Upper contact of a fuse holder: it grips the fuse's cap and leads the current to the terminal above. Sizes in mm from the fuse's upright axis and the level of the grip's middle.
- Cap 10.3 in diameter, from 6.8 below to 3.2 above that level. It swings in from the front and must click in.
- The housing's pocket is 6.2 high and 15.2 wide; its back face is 14.5 behind the axis.
- From there a slot 6.4 wide and 1.0 deep leads up to the terminal.
- The terminal's M5 screw stands 21 above the level. It presses a busbar pin, 1.5 thick, onto the front of this part, inside a cage 8 wide.
- 15 A without a break, in air up to 80 °C; the grip must not slacken.
- Quantity: 80,000 a year.

One part must be both spring and conductor, so it is stamped from 0.8 mm phosphor bronze and tin plated. Plain copper would lose its grip in the heat.

- Two blades, 6 mm high, reach forward from a flat back. Their seats are curved to the cap's 5.15 mm radius.
- In front of the seats the lips stand 9.6 mm apart with the fuse in. A 10.3 mm cap must spread each by 0.35 mm to pass, which gives the click. With 16.4 mm of blade that adds 3 × 110,000 × 0.8 × 0.35 / (2 × 16.4²) = 170 MPa to the blade's preload.
- The program draws the blades free, as they are stamped. Shaped as the cap holds them open they would only touch the cap, with no grip, so each leans in from the back and stands 0.3 mm further in at its seat, 13.7 mm from the back. The free lips are 8.9 mm apart. On a rigid back that would press with 110,000 × 6 × 0.8³ × 0.3 / (4 × 13.7³) = 10 N and take 3 × 110,000 × 0.8 × 0.3 / (2 × 13.7²) = 210 MPa. The back, 11 mm wide, bends too, which lowers the stress but can leave as little as 10 / (1 + 3 × 5.5 / 13.7) = 4.5 N of grip. With the click's 170 the blade sees 380 MPa at most, so the strip must be ordered hard, with a yield strength of at least 500 MPa.
- The free blades' ends flare by 27° to lead the cap in. Their tips stand 10.3 mm apart, and the round cap first meets them further in, where they are 9.3 mm apart.
- A tail 6 mm wide runs up from the back and ends 4 mm past the screw's centre, so the screw presses the busbar pin fully onto it. Its 4.8 mm² carry 15 / 4.8 = 3.1 A/mm².
- Blades and tail come from one T-shaped blank, with no joint in the current's path.

CAD program (build123d, mm):

```python
"""Fuse clip, drawn free, as it is stamped. The upper cap comes from the front, and clicks into the blades' seats.

x points forward and z up. The fuse's axis stands at x = 35.5, y = 0; the grip's middle is at z = 0.
"""

from math import cos, radians, sin
from build123d import *

DRAFT = 0.5
TAIL_FACE = 26.5
THIN_T = 0.8
FUSE_D = 10.3
FUSE_L = 38
FUSE_AT = (35.5, -24.8)
FUSE_MIDDLE = FUSE_AT[1] + FUSE_L / 2
CLIP_Y, CLIP_W, CLIP_R, CLIP_TAIL_W, CLIP_TAIL_END = 15.8, 6, 1.6, 6, 35
CLIP_BACKS = (21, TAIL_FACE - THIN_T)  # upper, lower
CLIP_WRAP, CLIP_FLARE = 12, 28  # angles of each blade's seat and lead-in, with the fuse in
CLIP_SET = 0.3  # each free blade's seat stands so far inside the cap's surface, for the grip


def turned(point, angle, about=(0, 0)):
    x, y, a = *point, radians(angle)
    return about[0] + x * cos(a) - y * sin(a), about[1] + x * sin(a) + y * cos(a)


def pad(x0, y0, x1, y1, z0, z1, mode=Mode.ADD, r=0, draft=DRAFT, plane=Plane.XY):
    """A rectangular rib or pocket that narrows from z0 to z1."""
    with BuildSketch(plane.offset(z0)) as outline:
        with Locations(((x0 + x1) / 2, (y0 + y1) / 2)):
            Rectangle(abs(x1 - x0), abs(y1 - y0))
        if r:
            fillet(outline.vertices(), r)
    return extrude(outline.sketch, z1 - z0, taper=draft, mode=mode)


def bend_radii(path, r):
    return r if isinstance(r, list) else [r] * (len(path) - 2)


def strip(path, t, r, z0, z1, plane=Plane.XY):
    """Strip of thickness t, bent along its centre line with inside radius r, or one for each bend."""
    with BuildSketch(plane.offset(z0)) as section:
        with BuildLine():
            FilletPolyline(*path, radius=[inside + t / 2 for inside in bend_radii(path, r)])
        trace(line_width=t)
    extrude(section.sketch, z1 - z0, dir=plane.z_dir)


def both_sides(half):
    return [(x, -y) for x, y in half] + half[::-1]


CLIP_SIDE = (FUSE_D + THIN_T) / 2
CLIP_SEAT = (FUSE_AT[0], CLIP_SIDE / cos(radians(CLIP_WRAP)))
CLIP_LIP, CLIP_NECK = (turned((2.8 * side, 0), -CLIP_WRAP * side, CLIP_SEAT) for side in (1, -1))
CLIP_HEEL = (CLIP_BACKS[0] + THIN_T / 2, 5.5)
CLIP_HELD = [turned((1.7, 0), CLIP_FLARE, CLIP_LIP), CLIP_LIP, CLIP_SEAT, CLIP_NECK, CLIP_HEEL]  # a blade as the cap holds it open
# Free, it leans in from its heel
CLIP_PATH = both_sides([(x, y - CLIP_SET * (x - CLIP_HEEL[0]) / (FUSE_AT[0] - CLIP_HEEL[0])) for x, y in CLIP_HELD])
CLIP_RADII = [FUSE_D / 2 if x == FUSE_AT[0] else CLIP_R for x, _ in CLIP_PATH[1:-1]]
CLIP_TAILS = (CLIP_TAIL_END - FUSE_MIDDLE - CLIP_Y, CLIP_TAIL_END + FUSE_MIDDLE - CLIP_Y)


def clip_tail(back, length):
    pad(back, -CLIP_TAIL_W / 2, back + THIN_T, CLIP_TAIL_W / 2, 0, length, draft=0)


with BuildPart() as clip:
    strip(CLIP_PATH, THIN_T, CLIP_RADII, -CLIP_W / 2, CLIP_W / 2)
    clip_tail(CLIP_BACKS[0], CLIP_TAILS[0])

result = clip.part
```
